- Closes the underside of a flat dust duct in the base of a robot cleaner's dock.
- Datum: floor (z 0), middle of the dock's back; front is negative y.
- Duct walls, PC-ABS V0, 1.6 mm thick: outside x ±24, y −186.5 to −5.2, outer corners 4 mm. They end at z 2, and the cover closes on them.
- The base's rear skirt has its inner face at y −6.3 and reaches down to the floor.
- Four ribs of the base, 1.4 mm thick, at y −145 and −85, run outwards from x ±23.5 and also reach down to the floor.
- The cover must not touch the floor.
- Joint: airtight for the dock's life; it is never opened.
- Load: suction in the duct, allow 20 kPa, with grit in the air stream.
- Flame-retardant, as the dock holds mains parts.
- 300,000 a year.

There are only 2 mm between the duct's walls and the floor. The plate is 1.6 mm thick and lies from z 0.4 to 2, so it closes the walls and still clears the floor.

It is moulded in the same PC-ABS V0 as the base, so the two can be welded. At 46.6 mm wide it stays 0.7 mm inside the walls' outer faces on each side, and 0.2 mm clear of the base's ribs. A rear edge at y −6.5, 0.2 mm short of the skirt, would lap the duct's wall by only 0.3 mm, and by 0.1 mm if the plate sits as far forward as its rib allows: too little for a weld that must stay airtight. So the plate runs on to y −5.9 and laps the base by 0.9 mm, as at the sides, and by 0.7 mm at the worst. The base's designer is asked for the recess that this needs in the skirt: 47 mm wide, from the floor up to z 2 and back to y −5.7. Without it the plate doesn't go in. The weld's tightness at that end is still to be tested.

A rib 1 mm wide and 1.2 mm high runs round the top, 0.2 mm inside the walls. It centres the plate for welding and keeps grit off the joint.

Flat on flat, plate and walls would give an ultrasonic weld nothing to melt first, and it couldn't be relied on to be airtight. So a pointed ridge runs all round the plate's top, 0.4 mm high and 0.5 mm wide at the foot, with its middle 0.45 mm in from the plate's edge, over the middle of the lap. It melts to a film about 0.1 mm thick, so the welded plate still clears the floor by about 0.3 mm.

Suction pulls the plate inwards over a span of 44.8 mm. Taken as merely supported at its edges, it sees 0.75 × 0.02 × 44.8²/1.6² = 12 MPa, well within the material.

CAD program (CadQuery, mm):

```python
"""Duct cover."""

import cadquery as cq

WALL = 2


def duct_outline(grow=0):
    # outer faces of the duct's walls, which stand 44.8 apart inside
    return cq.Sketch().rect(48 + 2 * grow, 181.3 + 2 * grow).vertices().fillet(4 + grow)


def prism(outline, a, b, draft=0.0):
    """The outline at level a, drawn to level b; draft narrows it on the way."""
    return (
        cq.Workplane("XY", origin=(0, (-186.5 - 5.2) / 2, a))
        .placeSketch(outline)
        .extrude(b - a, taper=draft)
    )


# its rear edge lies in a recess of the base's skirt
cover = prism(duct_outline(-0.7), 0.4, WALL)

# pointed ridge that melts into the weld
ridge = prism(duct_outline(-0.9), WALL, WALL + 0.4, 30).cut(
    prism(duct_outline(-1.4), WALL, WALL + 0.4, -30)
)

rib = prism(duct_outline(-1.8), WALL, WALL + 1.2).cut(
    prism(duct_outline(-2.8), WALL, WALL + 1.2)
)

result = cover.union(ridge).union(rib)
```
